In the sprung leg of a one-gram hopping robot, this part joins a 1.0 mm carbon rod to the coil spring round it and slides 12.4 mm inside the leg case without turning. The case has a 2.8 mm bore with four guideways at 90 degrees, 1.9 mm wide and at least 3.8 mm across; at the top of the travel a flat ring of 3.0 mm bore must stop the part, and at the bottom it rests on a flat boss 2.2 mm across. The spring is 2.5 mm outside and 2.1 mm inside and presses with up to 0.95 N; ten parts are needed a year, for dry indoor use.

The part has to guide, stop and carry a spring in under 4 mm, so I print it in resin, spigot up, in one piece. A 0.6 mm thick disc of 2.6 mm fits the bore with 0.1 mm a side. Four keys, 1.7 mm wide and 3.6 mm across, run in the guideways and stop it turning. Beyond the ring's 3.0 mm bore the keys offer about 2 mm² of flat face, so even a 10 N knock at the end of the travel presses there with only 5 MPa.

The spigot is 2.0 mm across and 0.8 mm tall, chamfered at the top, and centres the spring with 0.05 mm a side. It also lengthens the glue joint on the rod to 1.4 mm. That is about 4 mm² of bond, or 0.2 MPa at 0.95 N. The 10 N knock also goes from the rod to the ring through this bond, at about 2.5 MPa, which epoxy on a sanded rod bears several times over. The bore is 1.1 mm, which leaves 0.05 mm for glue all round, with a lead-in at the underside.

The part in FreeCAD (millimetres):

```python
"""Slider."""

import math

import FreeCAD as App
import Part
from FreeCAD import Vector

GLUE_BORE = 1.1
LEAD_IN = 0.1
CASE_WINDOW = 1.9
CASE_BORE, KEYWAY_D = 2.8, 3.8          # the leg case's bore, and the size across its guideways
SLIDE_PLAY = 0.2
SLIDER_H, SPIGOT_D, SPIGOT_H = 0.6, 2, 0.8


def keyed_disc(disc_d, key_w, key_d):
    """A disc with four keys: the slider's section."""
    disc_r, key_r, w = disc_d / 2, key_d / 2, key_w / 2
    x_in = math.sqrt(disc_r**2 - w**2)
    x_out = math.sqrt(key_r**2 - w**2)
    diagonal = disc_r * math.sqrt(0.5)
    quarter = [
        Part.LineSegment(Vector(x_in, -w, 0), Vector(x_out, -w, 0)).toShape(),
        Part.Arc(Vector(x_out, -w, 0), Vector(key_r, 0, 0), Vector(x_out, w, 0)).toShape(),
        Part.LineSegment(Vector(x_out, w, 0), Vector(x_in, w, 0)).toShape(),
        Part.Arc(Vector(x_in, w, 0), Vector(diagonal, diagonal, 0), Vector(w, x_in, 0)).toShape(),
    ]
    edges = [e.rotated(Vector(0, 0, 0), Vector(0, 0, 1), 90 * i) for i in range(4) for e in quarter]
    return Part.Face(Part.Wire(edges))


def round_edges(part, diameter):
    return [e for e in part.Edges
            if isinstance(e.Curve, Part.Circle) and abs(e.Curve.Radius - diameter / 2) < 1e-4]


part = Part.makeCylinder(SPIGOT_D / 2, SLIDER_H + SPIGOT_H)
part = part.makeChamfer(LEAD_IN, [max(round_edges(part, SPIGOT_D), key=lambda e: e.Curve.Center.z)])
section = keyed_disc(CASE_BORE - SLIDE_PLAY, CASE_WINDOW - SLIDE_PLAY, KEYWAY_D - SLIDE_PLAY)  # keys run in the guideways
part = part.fuse(section.extrude(Vector(0, 0, SLIDER_H))).removeSplitter()
part = part.cut(Part.makeCylinder(GLUE_BORE / 2, SLIDER_H + SPIGOT_H + 2, Vector(0, 0, -1)))
part = part.makeChamfer(LEAD_IN, [min(round_edges(part, GLUE_BORE), key=lambda e: e.Curve.Center.z)])

result = part
Part.show(result)
```
